A front mower hangs from its carrier on two parallel links, one above the other; this part is the body of the upper one. It joins two pivot sleeves, both 24 mm across, whose axes are parallel and 290 mm apart. The front sleeve is 131 mm long and the rear one 173 mm, both centred on the machine's middle. Plates stand beside the link: at ±67 mm from the middle within 20 mm of the front axis, and at ±88 mm near the rear axis. When the cutter strikes a stump, the link is pulled with 3.6 kN. If the stump is at the cutter's far end, a moment of 520 N m also tries to swing the mower sideways, and this link should take all of it. It works outdoors in wet grass. Make 60 a year.

The sideways moment decides the shape: the link must be wide and can be thin. A flat plate of 3 mm S235, laser-cut, is wide enough to do it without ribs.

It is 118 mm wide at the front and widens to 160 mm at the rear, following the sleeves. At the narrow end its section modulus is 3 x 118² / 6 = 6,960 mm³. The moment gives 75 MPa and the pull another 10, against a yield of 235.

The edges stay 8 mm inside the neighbouring plates at both ends. They also stop over 6 mm short of the sleeves' ends, which keeps weld spatter off their end faces. The plate runs parallel for the first 38 mm and widens only behind the front plates.

Its ends lie 12 mm from the axes, so they just touch the sleeves and are welded along their full width.

The model, in CadQuery:

```python
"""Top link."""

import cadquery as cq

PLATE = 3
SLEEVE_D = 24
LINK_L = 290
HEAD_GAP = 134
EAR_GAP = 176


def mirrored(half):
    """The corners of an outline that is symmetric about its upright axis."""
    return [*half, *[(-x, y) for x, y in reversed(half)]]


front, rear = HEAD_GAP / 2 - 8, EAR_GAP / 2 - 8
result = (
    cq.Workplane("XY")
    .polyline(mirrored([(front, SLEEVE_D / 2 - LINK_L), (front, 50 - LINK_L), (rear, -SLEEVE_D / 2)]))
    .close()
    .extrude(PLATE / 2, both=True)
)
```
